- The filling opening of a small liquid tank on a drone.
- Datum: the tank's flat top, of HDPE 3 thick, with a 38 mm hole.
- The cap has an internal M42 × 3 thread, but its lowest 5 is bored clear, to 43. Its rim is 19 below its ceiling, where a rubber ring lies, 32 inside and 2.5 thick.
- With the cap tight, the ring should be squeezed to 2.0, and the cap should come to a hard stop, however strong the hand.
- It must pass a funnel spout of 25 mm.
- The joint to the tank must stay tight for good, against water, mild disinfectants and shaking.
- 100 a year.

A lasting seal to an HDPE tank is best had by melting the two together, so the neck is HDPE too and is spin welded. That asks for a round part, and at 100 a year I turn it from bar.

A 37.8 spigot drops into the hole with 0.1 all round and ends level with the tank's inside, so no rim holds liquid back. The flange, 50 across and 3 thick, gives the weld its area.

The flange is also the cap's stop. The neck's top is 17 above it, and the cap's rim is 19 below its ceiling, so exactly 2.0 is left for the ring: a fifth of squeeze, whatever the hand does. The neck's thread ends 4.5 above the flange, within the cap's clear 5, so that its run-out can't stop the cap sooner.

The mouth is 30 wide, enough for the spout. Between it and the 2 mm chamfer at the start of the thread lies a flat face from 30 to 38, on which the ring bears over its whole width.

The model, in FreeCAD:

```python
"""Filler neck. Spin-welded into the tank's top; M42 x 3."""

import FreeCAD as App
import Part
from FreeCAD import Vector

LEAD_IN = 0.5
TANK_WALL = 3
NECK_D = 42
NECK_H = 20
NECK_MOUTH = 30
NECK_CHAMFER = 2
NECK_HOLE, NECK_PLAY, NECK_FLANGE_D, NECK_FLANGE_T = 38, 0.2, 50, 3


def section(*points):
    """Half the section of a turned piece, as (radius, z)."""
    corners = [Vector(r, 0, z) for r, z in points]
    return Part.Face(Part.makePolygon(corners + corners[:1]))


spigot, c = (NECK_HOLE - NECK_PLAY) / 2, LEAD_IN
neck = section(
    (NECK_MOUTH / 2, -TANK_WALL),
    (spigot - c, -TANK_WALL),
    (spigot, c - TANK_WALL),
    (spigot, 0),
    (NECK_FLANGE_D / 2, 0),
    (NECK_FLANGE_D / 2, NECK_FLANGE_T),
    (NECK_D / 2, NECK_FLANGE_T),
    (NECK_D / 2, NECK_H - NECK_CHAMFER),
    (NECK_D / 2 - NECK_CHAMFER, NECK_H),
    (NECK_MOUTH / 2, NECK_H),
).revolve(Vector(0, 0, 0), Vector(0, 0, 1), 360)

result = neck
Part.show(result)
```
